The door closes the upper part of a white bathroom cabinet, between two posts 320 mm apart. Heights are from the floor. The rail above ends at 1502 and the drawer front below at 749. All gaps should be about 3 mm, yet the door must not bind when its moisture rises from 10 to 14 %.

It hangs on two sprung cup hinges at 868 and 1376, which hold its edge 3 mm from the post. Each cup is 35 mm across and 11.3 mm deep, its centre 22 mm from that edge. Its two screws are 45 mm apart, 9.5 mm further in. Two stiffening strips lie across the inner face at 811 and 1440, each with screws in the middle and 130 mm to either side. A pull with an M4 screw goes on the centre line, within easy reach.

2,000 a year. The maker works in wood.

A plain slab of edge-glued pine does the job, because the two strips keep it flat. The grain is upright, so the height of 747 mm stays true with 3 mm gaps above and below.

The width is what moves. The hinges hold one edge, so growth goes to the other: 291 mm x 1.1 % = 3.2 mm. A 3 mm gap there would close, so I make the door 313 mm wide, which leaves 4 mm. It is the one gap that looks wider.

At 15 mm thick, the 11.5 mm cup bores leave 3.5 mm of wood at the front. The bores come within 4.5 mm of the edge. The screw pilots are 12 mm deep and stay blind. The pull hole, 4.5 mm, is at height 909 and goes right through.

All holes are bored from the inner face in one setting, and both outlines are rounded by 2 mm.

CAD program (CadQuery, mm):

```python
"""Door."""

import cadquery as cq

HEIGHT = 1570
T = 15
EASE = 2
OPENING = 320
RAIL_H = 53
TOP_Z = HEIGHT - T
RAIL_Z = TOP_Z - RAIL_H
GAP = 3
FRONT_W = OPENING - 2 * GAP
DOOR_W = FRONT_W - 1  # 4 at the free edge: pine dried to 10 % swells 3.2 toward it at 14 %
DOOR_Z = 752
DOOR_H = RAIL_Z - GAP - DOOR_Z
DOOR_PULL_Z = 909
BATTEN_SET = 59
BATTEN_PITCH = 130
BATTEN_ZS = (DOOR_Z + BATTEN_SET, DOOR_Z + DOOR_H - BATTEN_SET)
SCREW_PILOT = 2.3
BLIND = T - 3  # depth of pilot holes
HINGE_ZS = (868, 1376)
CUP_D = 35
CUP_DEPTH = 11.5
CUP_X = 22
CUP_PITCH = 45
CUP_SCREW_SET = 9.5
PULL_HOLE = 4.5
BOTH = (-1, 1)

cup_x = DOOR_W / 2 - CUP_X
door = (
    cq.Workplane("XY")
    .box(DOOR_W, DOOR_H, T)
    .translate((0, DOOR_Z + DOOR_H / 2, -T / 2))
    .faces("|Z")
    .edges()
    .fillet(EASE)
    .pushPoints([(cup_x, z) for z in HINGE_ZS])
    .hole(CUP_D, CUP_DEPTH)
    .pushPoints([(cup_x - CUP_SCREW_SET, z + s * CUP_PITCH / 2) for z in HINGE_ZS for s in BOTH])
    .hole(SCREW_PILOT, BLIND)
    .pushPoints([(k * BATTEN_PITCH, z) for z in BATTEN_ZS for k in (-1, 0, 1)])
    .hole(SCREW_PILOT, BLIND)
    .pushPoints([(0, DOOR_PULL_Z)])
    .hole(PULL_HOLE)
)

result = door
```
